- Grips three cables side by side in a robot's upper arm, so that no pull reaches their plugs.
- The cables are round, 8 mm across, with rubber jackets, 10 mm apart.
- They lie on a flat metal floor with two M3 threads, 39 apart and 5 deep, one on each side of the cables.
- The channel is 80 wide, and 23 deep to its rim.
- The free ends hang outside and swing with every move. The jackets must be neither cut nor able to creep.
- Dry and under a cover. 30 a year.

The grip has to come from squeezing rubber, and rubber only squeezes if it has somewhere to go. So each groove is 8 wide but only 6.2 high, which presses the cable by 1.8 mm, nearly a quarter. Two cross slots, 4 wide, divide the grooves into three ribs. The jacket swells into the slots and locks there, so a pull can't make it creep. The grooves' round crowns keep corners off the jacket along its length. Across it, at the slots and at both end faces, the rubber bulges over the grooves' edges, and sharp ones could cut it. So these edges are rounded by 0.5 mm, at both ends of every rib. Of each rib's 5.3 mm, 4.3 still press in full.

The block is 48 x 24 x 11, milled from 6061-T6. Above the grooves 4.8 mm remain, and 3 mm above the slots, so it stays stiff between two screws 39 apart. With 11 mm of height, an M3 x 16 uses the floor's full 5 mm of thread. A printed clamp would be cheaper, but it would slowly give way under the constant squeeze.

CAD program (build123d, mm):

```python
"""Cable clamp. Each cable is squeezed by nearly a quarter, and swells into the cross slots."""

from build123d import *

CLEAR = {2: 2.4, 2.5: 2.9, 3: 3.4, 4: 4.5, 5: 5.5, 6: 6.6}
CLAMP_SIZE = (48, 24, 11)
CLAMP_SCREWS = 39
CABLE_PITCH = 10
CLAMP_GAP, CLAMP_SLOT, CLAMP_RIBS = 6.2, 4, 3  # height of its round grooves; cross slots part them into ribs
CLAMP_ROUND = 0.5  # on the grooves' edges at both ends of every rib, where the rubber bulges over them
THICK_CABLE = 8
UP = (Align.CENTER, Align.CENTER, Align.MIN)
CLAMP_RIB_PITCH = (CLAMP_SIZE[1] + CLAMP_SLOT) / CLAMP_RIBS

with BuildPart() as part:
    Box(*CLAMP_SIZE, align=UP)
    with BuildSketch(Plane.XZ):
        with GridLocations(CABLE_PITCH, 1, 3, 1):
            SlotOverall(2 * CLAMP_GAP, THICK_CABLE, rotation=90)
    extrude(amount=CLAMP_SIZE[1], both=True, mode=Mode.SUBTRACT)
    with BuildSketch():
        with GridLocations(1, CLAMP_RIB_PITCH, 1, CLAMP_RIBS - 1):
            SlotOverall(3 * CABLE_PITCH, CLAMP_SLOT)
    extrude(amount=THICK_CABLE, mode=Mode.SUBTRACT)
    groove_ends = [e for e in part.edges().filter_by(Axis.Y, reverse=True) if 1 < e.bounding_box().max.Z < CLAMP_GAP + 1]
    fillet(groove_ends, CLAMP_ROUND)
    with GridLocations(CLAMP_SCREWS, 1, 2, 1):
        Hole(CLEAR[3] / 2)

result = part.part
```
